A solid rubber tyre slides onto a plastic rear wheel from the outside and must be kept there, yet be replaceable with hand tools. All sizes are from the wheel's axis. The tyre sits on a 122 mm diameter, and its side is level with the wheel's end face; farther out, the rubber leaves an opening of 133 mm.

The wheel has five spokes, 12 mm wide and 72° apart, with open windows up to 108 mm diameter. M4 threads, 14 mm deep in the wheel's acetal, lie in the spokes at 52 mm radius. Sliding sideways, the tyre can push outward with 270 N. The piece is in plain view outdoors, and 120 are needed a year.

A flat retaining ring does this job, and being flat it can be laser-cut from 4 mm aluminium 5052-H32 without tooling. It is deburred and anodised because it stays in view.

The outside is 132 mm. That covers the tyre's edge by 5 mm all round and clears the rubber opening by 0.5 mm. The bore is 116 mm, so the band is 8 mm wide and leaves the windows open.

The threads lie farther in than the band. Five lugs, 13 mm wide, reach inward over the spokes to 4.5 mm holes at 52 mm radius, and they stand only 0.5 mm past each spoke's flanks. The side force of 270 N comes in at the ground, so one lug may take nearly all of it. It acts at about 63.5 mm radius, 11.5 mm outside the screw, while the lug's tip bears on the spoke 6.5 mm inside it. That pulls the screw with 270 × 18 / 6.5 = 750 N. An M4 x 16 screw has 12 mm of thread in the acetal, which carries this at about 10 MPa in shear, far below its strength of some 50 MPa. Beside the hole the lug is 8.5 mm wide in all and bends at 137 MPa, below the yield of 5052-H32 at about 190 MPa. Taking out five screws frees the tyre.

The model, in CadQuery:

```python
"""Tyre ring. The bright ring that keeps a rear tyre on its rim."""

import math
import cadquery as cq

CLEAR = {3: 3.4, 4: 4.5, 5: 5.5, 6: 6.6, 8: 9}  # ISO 273 clearance holes
REAR_RIM_D = 132
RING_T, RING_BORE, RING_SCREW_R, RING_LUG_D = 4, 116, 52, 11
REAR_SPOKES = 5


def polar(radius, angle):
    return radius * math.cos(math.radians(angle)), radius * math.sin(math.radians(angle))


RING_SCREWS = [polar(RING_SCREW_R, 360 / REAR_SPOKES * k) for k in range(REAR_SPOKES)]

lugs = (
    cq.Workplane("XY")
    .polarArray(RING_SCREW_R + 2, 0, 360, REAR_SPOKES)
    .slot2D(4 + RING_LUG_D + 2, RING_LUG_D + 2)
    .extrude(RING_T)
)

result = (
    cq.Workplane("XY")
    .circle(REAR_RIM_D / 2)
    .circle(RING_BORE / 2)
    .extrude(RING_T)
    .union(lugs)
    .pushPoints(RING_SCREWS)
    .circle(CLEAR[4] / 2)
    .cutBlind(RING_T)
)
```
